We need the fixed axle of a flying spinner, 500,000 a year. A child holds a plastic cap at each end, and a hub and a propeller turn on it in opposite directions, at 2,350 and 10,700 rpm.

Measure from the axle's lower end, which stands on the lower cap's floor. That cap has a bore of 1.87 mm, +0.015/−0.05, up to 4.8 mm, and only this fit locks the whole stack. Four oiled bronze bushes with 2.04 mm bores sit at 5.25–7.25, 9.5–11.5, 11.7–13.7 and 29.5–31.5 mm. Two thrust washers with 2.1 mm bores lie at 4.8–5.0 and 11.5–11.7 mm. All are slid on from the lower end. The hub's upward thrust needs a running face at 31.75 mm. The upper cap's plastic lies between 31.85 and 34.7 mm and must hold on permanently.

The pinch is 50 N, up to 6.3 mm off centre. Sweat will reach the metal.

The off-centre pinch sets the material. It bends the axle with 50 × 6.3 = 315 N·mm. On the 1.9 mm tail that is at least 315 / 0.673 = 470 MPa, too much for soft stainless, so I use 420 and harden it. It also resists wear from the bushes. The salt in sweat can stain and pit 420, so the finished axle is passivated; that slows rust but doesn't rule it out.

At this volume cold heading forms the top end without waste: a collar 3 mm across and 1.1 mm long, then a head 3.8 mm across and 0.9 mm long. The collar's underside is the running face at 31.75 mm. Plastic moulded under the wider head can't pull off.

The shank is ground to 2 mm, which leaves 0.04 mm in the bushes. The tail is knurled to 1.9 mm over its crests, +0.05/0, for 4.6 mm. It bites in every cap within the bore's band, yet even at 1.95 mm it passes the bushes. Overall length is 33.75 mm.

CAD program (build123d, mm):

```python
"""Spindle. The knurls on tail and head are drawn as plain cylinders."""

from build123d import *

tower_z = 35.4
spindle_d, spindle_z, spindle_point = 2, 4.0, 0.2
tail_d, tail_l = 1.9, 4.6  # a straight knurl of 12 teeth, thin enough to pass the bushes
collar_d = 3
collar_l = 1.1
head_d, head_l = 3.8, 0.9  # knurled; the upper cap is moulded round it and under it
bush_proud = 0.1
end_float = 0.25  # under the propeller and above the hub
head_z = tower_z + bush_proud + end_float


def outline(points, plane=Plane.XZ):
    """A sketch through corners; a third number rounds that corner."""
    clockwise = sum(a[0] * b[1] - a[1] * b[0] for a, b in zip(points, [*points[1:], points[0]])) < 0
    with BuildSketch(plane) as sketch:
        with BuildLine():
            Polyline(*[p[:2] for p in (points[::-1] if clockwise else points)], close=True)
        make_face()
        for x, y, radius in (p for p in points if len(p) == 3):
            fillet(sketch.vertices().sort_by_distance((x, y, 0))[0], radius)
    return sketch.sketch


def spindle_profile(stock=0.0):
    """Half section from the tail's end up, with stock to grind off the shank and that end."""
    tail_r, shank_r, head_r, under_head = tail_d / 2, spindle_d / 2 + stock, head_d / 2, head_z - spindle_z
    tail = [(0, -stock), (tail_r - spindle_point - stock, -stock), (tail_r, spindle_point), (tail_r, tail_l), (shank_r, tail_l + 3 * (shank_r - tail_r))]
    step, top = under_head + collar_l, under_head + collar_l + head_l
    return [*tail, (shank_r, under_head), (collar_d / 2, under_head), (collar_d / 2, step), (head_r, step), (head_r, top - spindle_point), (head_r - spindle_point, top), (0, top)]


with BuildPart() as spindle:
    revolve(outline(spindle_profile()), Axis.Z)

result = spindle.part
```
